This shaft carries a friction wheel outside a sealed gear housing. Positions are along its axis from the housing's mounting face, plus into the housing, minus toward the wheel.

- Wheel hub: bore 10 mm, from −28 to −10, with a recess 5 mm deep in its outer face for a washer; keyway for a 3 × 3 × 10 key. It must come off from outside.
- Lip seal for a 12 mm shaft: −7 to 0.
- Bearings: 12 × 24 × 6 at 1 to 7; 10 × 19 × 5 at 28 to 33.
- Gear: bore 12 mm, pressed on, 13 to 22; key 4 × 4 × 10.
- Load: 610 N across the wheel's middle at −19, and 4.8 N m.
- 160 rpm both ways; sewage and grit outside.
- 400 a year.

Grit under the seal's lips would soon groove a soft shaft, and carbon steel would rust there. So the shaft is 420 stainless, turned, hardened, and ground where the seal runs.

The diameters step down both ways from a 15 mm collar at 7 to 13 mm, which separates bearing and gear so that each is pressed against a shoulder. Under the gear the shaft is 12.03 mm for the press fit. The gear's keyway is cut out to 7 mm from the axis, since a cut that ended at the nominal 6 mm would leave a strip of skin along the middle of its mouth, 0.85 mm wide and at most 0.015 mm thick. The wheel's seat is 9.97 mm, so the hub slides off once its screw is out. It ends 0.2 mm short of the floor of the hub's recess, so the washer clamps the hub and not the shaft. An M4 thread, 10 mm deep, takes the screw.

The wheel overhangs the main bearing by 23 mm. With the drive force added, 628 N × 23 mm = 14.5 N m, or 85 MPa in 12 mm of steel. The inner shoulder, at 27.8 mm, leaves the far bearing 0.2 mm of end play.

CAD program (CadQuery, mm):

```python
"""Wheel shaft. Hardened and ground under the seal's lips."""

import cadquery as cq

PITCH = {2.5: 0.45, 3: 0.5, 4: 0.7, 5: 0.8, 6: 1}
LEAD_IN = 0.4
WHEEL_W = 18
INNER, PLATE_T = 11, 8
OUTER = INNER + PLATE_T
DECK_H = 28
OUTPUT_GEAR_H = 13
WHEEL_H, WHEEL_RECESS, WHEEL_SEAT_D, SHAFT_D = -OUTER - WHEEL_W / 2, 5, 10, 12
WHEEL_KEY_H, GEAR_KEY_H, KEY_L, END_PLAY = -16.5, 18.5, 10, 0.2
WHEEL_KEY, GEAR_KEY = (3, 1.8, 1.4), (4, 2.5, 1.8)  # DIN 6885: width, depth in the shaft, depth in the hub


def turned(profile):
    """Revolves a closed profile of (diameter, z) about z."""
    return cq.Workplane("XZ").polyline([(d / 2, z) for d, z in profile]).close().revolve(360, (0, 0, 0), (0, 1, 0))


def stepped(start, steps, edge=LEAD_IN):
    """The profile of a shaft that starts at z = start, with steps (diameter, end z) and chamfered outer corners."""
    profile, sizes = [(0, start)], [0, *(d for d, _ in steps), 0]
    for k, (d, end) in enumerate(steps):
        first, last = (min(edge, (d - other) / 4) for other in (sizes[k], sizes[k + 2]))
        profile += [(d - 2 * first, start), (d, start + first)] if first > 0 else [(d, start)]
        profile += [(d, end - last), (d - 2 * last, end)] if last > 0 else [(d, end)]
        start = end
    return profile + [(0, start)]


def tapped(body, face, m, depth):
    """A blind thread, with the tap drill's run-out below it."""
    body = body.faces(face).workplane(origin=(0, 0, 0)).hole(m, depth)
    return body.faces(face).workplane(origin=(0, 0, 0)).hole(m - PITCH[m], depth + 3 * PITCH[m])


def keyseat(d, z, width, depth, length):
    """A seat for a DIN 6885 key on a shaft's +x side."""
    seat = cq.Workplane(cq.Plane(origin=(d / 2 - depth, 0, z), xDir=(0, 0, 1), normal=(1, 0, 0)))
    return seat.slot2D(length, width).extrude(depth + 1)  # runs out past the surface, which a press fit puts beyond d / 2


WHEEL_SHOULDER, SHAFT_END = WHEEL_H + WHEEL_W, WHEEL_H + WHEEL_RECESS + 0.2
WHEEL_SHAFT = [(WHEEL_SEAT_D - 0.03, WHEEL_SHOULDER), (SHAFT_D, 7), (15, OUTPUT_GEAR_H), (SHAFT_D + 0.03, DECK_H - END_PLAY), (10, DECK_H + 5)]

shaft = (
    turned(stepped(SHAFT_END, WHEEL_SHAFT))
    .cut(keyseat(WHEEL_SEAT_D, WHEEL_KEY_H, *WHEEL_KEY[:2], KEY_L))
    .cut(keyseat(SHAFT_D, GEAR_KEY_H, *GEAR_KEY[:2], KEY_L))
)
shaft = tapped(shaft, "<Z", 4, 10)

result = shaft
```
